- Purpose: closes the hand hole in a robot's elbow casting, through which a technician reaches a set screw on the shaft inside.
- Datum: the middle of the hand hole, which is 58 × 58; X runs toward the elbow joint.
- The hole opens in a flat milled boss that reaches from about X = -82 to +45 and from Y = -52 to +51.
- The casting has four M4 threads at X = -34 and +29, Y = ±40.
- A flat rubber gasket, 0.8 thick when pressed, lies between.
- The elbow swings close to people and fixtures, so nothing should stick out of the cover's face to catch a sleeve or cable.
- Weld spatter and grinding dust; no load.
- Opened only for repair.
- 300 a year.

A flat plate is enough here. The cover fills most of the boss's face: 114 × 96 mm with 10 mm corners, about 4 mm inside the boss's edge on three sides and 9 mm toward the elbow joint. That also covers the hand hole and leaves the gasket a border of 49 mm at the far end, 18 to 20 mm at the sides and, at its narrowest, 7 mm toward the elbow joint.

Nothing may stick out of its face, so the four M4 screws are countersunk. Their cones are 9 mm wide and 2.25 mm deep. In 4 mm plate this leaves 1.75 mm of straight hole under the head; in 2 mm sheet the cone would break through. The far end reaches 44 mm past the nearest screws, and the thicker plate stays flat there.

The blank is laser-cut from 5052 aluminium, drilled and countersunk in a jig, then powder coated.

CAD program (build123d, mm):

```python
"""Side cover. The middle of the hand hole lies at X = -153, Y = 143; the cover's underside is at Z = 82 and its outer face at Z = 86."""

from typing import NamedTuple
from build123d import *

HERE, FLIP = Location(), Rot(180, 0, 0)
PITCH = {3: 0.5, 4: 0.7, 5: 0.8, 6: 1, 8: 1.25, 10: 1.5, 12: 1, 20: 1.5}
CLEARANCE = {3: 3.4, 4: 4.5, 5: 5.5, 6: 6.6, 8: 9, 16: 18}
COUNTERBORE = {3: 6, 4: 8, 5: 9.5, 6: 11, 8: 14}


def grid(xs, ys):
    return [(x, y) for x in xs for y in ys]


class Holes(NamedTuple):
    """Equal holes along a frame's Z, from mouth to end. Threads are drawn at their major diameter."""

    kind: str
    d: float
    spots: list
    mouth: float
    end: float
    frame: Location = HERE
    through: bool = False
    head: tuple = ()  # a counterbore (diameter, depth) or a countersink (diameter,)

    def places(self):
        return [self.frame * Pos(x, y, self.mouth) * (HERE if self.end < self.mouth else FLIP) for x, y in self.spots]

    def profile(self):
        depth = abs(self.end - self.mouth)
        line = [(self.d, 0), (self.d, -depth)]
        if len(self.head) == 2:
            line[:1] = [(self.head[0], 0), (self.head[0], -self.head[1]), (self.d, -self.head[1])]
        elif self.head:
            line[:1] = [(self.head[0], 0), (self.d, (self.d - self.head[0]) / 2)]
        if self.kind == "tapped" and not self.through:
            line += [(self.d - PITCH[self.d], -depth), (self.d - PITCH[self.d], -depth - 3 * PITCH[self.d])]
        if self.kind == "reamed" and not self.through:
            line += [(self.d - 0.2, -depth), (0, -depth - 0.3 * self.d)]
        return line


def passing(m, spots, mouth, end, frame=HERE, sunk=0, cone=False):
    """Clearance holes for screws, plain, counterbored or countersunk."""
    head = (COUNTERBORE[m], sunk) if sunk else (2.25 * m,) if cone else ()
    return Holes("drilled", CLEARANCE[m], spots, mouth, end, frame, True, head)


def rounded(*corners):
    """A face through corners (x, y) or (x, y, radius)."""
    with BuildSketch() as sketch:
        Polygon(*[c[:2] for c in corners], align=None)
        for x, y, radius in (c for c in corners if len(c) == 3):
            fillet(sketch.vertices().sort_by_distance((x, y, 0))[0], radius)
    return sketch.sketch


def panel(xs, ys, radius=0):
    """A rectangle between two x and two y."""
    (x0, x1), (y0, y1) = sorted(xs), sorted(ys)
    return rounded(*[(*c, radius) if radius else c for c in ((x0, y0), (x1, y0), (x1, y1), (x0, y1))])


def half_section(outside, inside=()):
    """The section to revolve about Z, between two lines of (diameter, z) or (diameter, z, corner radius)."""
    inside = [p for p in inside if p[0]] if inside and not inside[0][0] and not inside[-1][0] else list(inside)
    corners = [(d / 2, *rest) for d, *rest in [*outside, *reversed(inside or [(0, outside[0][1]), (0, outside[-1][1])])]]
    return Plane.XZ * rounded(*[c for c, before in zip(corners, [corners[-1], *corners]) if c[:2] != before[:2]])


def prism(sketch, z0, z1, frame=HERE, mode=Mode.ADD):
    """Extrudes a sketch between two heights of a frame."""
    extrude(frame * Pos(0, 0, min(z0, z1)) * sketch, abs(z1 - z0), mode=mode)


def cutter(feature):
    with BuildPart() as tool:
        revolve(half_section(feature.profile()[::-1]), Axis.Z)
    return tool.part


def machine(*features):
    """Cuts holes and seats from the piece being built."""
    for feature in features:
        tool = cutter(feature)
        with Locations(*feature.places()):
            add(tool, mode=Mode.SUBTRACT)


NEAR_FACE = 82
SIDE_COVER = ((-231, -117), (94, 190))
SIDE_COVER_T = 4
SIDE_SPOTS = grid((-187, -124), (103, 183))


def plate(outline, z0, z1, *features):
    """A flat piece with its holes."""
    with BuildPart() as flat:
        prism(outline, z0, z1)
        machine(*features)
    return flat.part


SIDE_COVER_HOLES = passing(4, SIDE_SPOTS, NEAR_FACE + SIDE_COVER_T, NEAR_FACE, cone=True)

result = plate(panel(*SIDE_COVER, 10), NEAR_FACE, NEAR_FACE + SIDE_COVER_T, SIDE_COVER_HOLES)
```
